Design the carrier from which a small air cylinder hangs under an aluminium plate. The cylinder turns a furnace shutter's arm by a crank, and must follow the crank by 2.1° to either side.

Measure from the pivot's axis and the plate's underside. Two shouldered pins with M6 ends come down through the plate, at 0 and 85 mm. Their shoulders stand 1.8 mm below it. The first pin turns in a bush, the second runs in a cross slot.

The cylinder, 19 mm across, lies back under the carrier with its axis 27 mm below the plate. Its nose plate, 20 mm wide, needs an upright face at 100 mm, with two M3 screws 11 mm apart and 4.8 mm below the plate. The rod's joint, up to 108 mm further on, has 0.5 mm of height to spare.

The piston (16 mm, 0.6 MPa) gives 121 N. Between 46 and 87 mm, a wall stands 14.7 mm to one side of the centred line. Clean room, no paint or zinc; 120 a year.

A flat bar does this job, so it is laser cut from 6 mm 304 sheet, which needs no coating. Only the front end is milled. That face aims the cylinder: if it leans by 0.01 mm over its 6 mm, the rod's joint 108 mm away moves 0.18 mm, out of 0.5 available. A raw laser edge is not that square.

The cylinder pulls 22.2 mm below the bar's middle, so it bends the bar with 121 N x 22.2 mm = 2.7 N m. The weakest place is the second pin's hole, where 14 x 6 mm is left: 2,690 / 84 mm³ = 32 MPa. The thickness also leaves 1.5 mm above and below the M3 threads, which are 6 mm deep.

The front is 20 mm wide, like the nose plate. At full tilt its edge comes within about 1.6 mm of the wall beside it. Toward the pivot the bar narrows to 16 mm and ends round. Both pins screw into M6 threads right through it.

The model, in OpenSCAD:

```openscad
// Rocker. The model's x = 0 is the first pin's axis; its z = 0 is the bar's underside, 7.8 mm below the plate's.
// CYLINDER_X and ROCKER_X are measured from the crank's axis.

$fn = 96;
eps = 0.01;

PITCH = 0.5;  // M3
CYLINDER_X = -75;
ROCKER_X = -175;
ROCKER_T = 6;
ROCKER_W = 20;
ROCKER_TAIL_W = 16;
ROCKER_FULL = 66;
ROCKER_PINS = [0, 85];
NOSE_SCREWS = 11;
NOSE_TAP = 6;

length = CYLINDER_X - ROCKER_X;
step = length - ROCKER_FULL;
wide = ROCKER_W / 2;
narrow = ROCKER_TAIL_W / 2;

// A hole down from the origin.
module drill(d, depth) {
    translate([0, 0, -depth])
        cylinder(d = d, h = depth + eps);
}

// A blind thread, its core hole two pitches deeper.
module tap(d, depth) {
    drill(d, depth);
    drill(d - PITCH, depth + 2 * PITCH);
}

module profile() {
    difference() {
        union() {
            polygon([
                [0, -narrow], [step - 6, -narrow], [step, -wide], [length, -wide],
                [length, wide], [step, wide], [step - 6, narrow], [0, narrow]
            ]);
            circle(narrow);
        }
        for (x = ROCKER_PINS)
            translate([x, 0])
                circle(3);
    }
}

module rocker() {
    difference() {
        linear_extrude(ROCKER_T)
            profile();
        for (s = [-1, 1])
            translate([length, s * NOSE_SCREWS / 2, ROCKER_T / 2])
                rotate([0, 90, 0])
                    tap(3, NOSE_TAP);
    }
}

rocker();
```
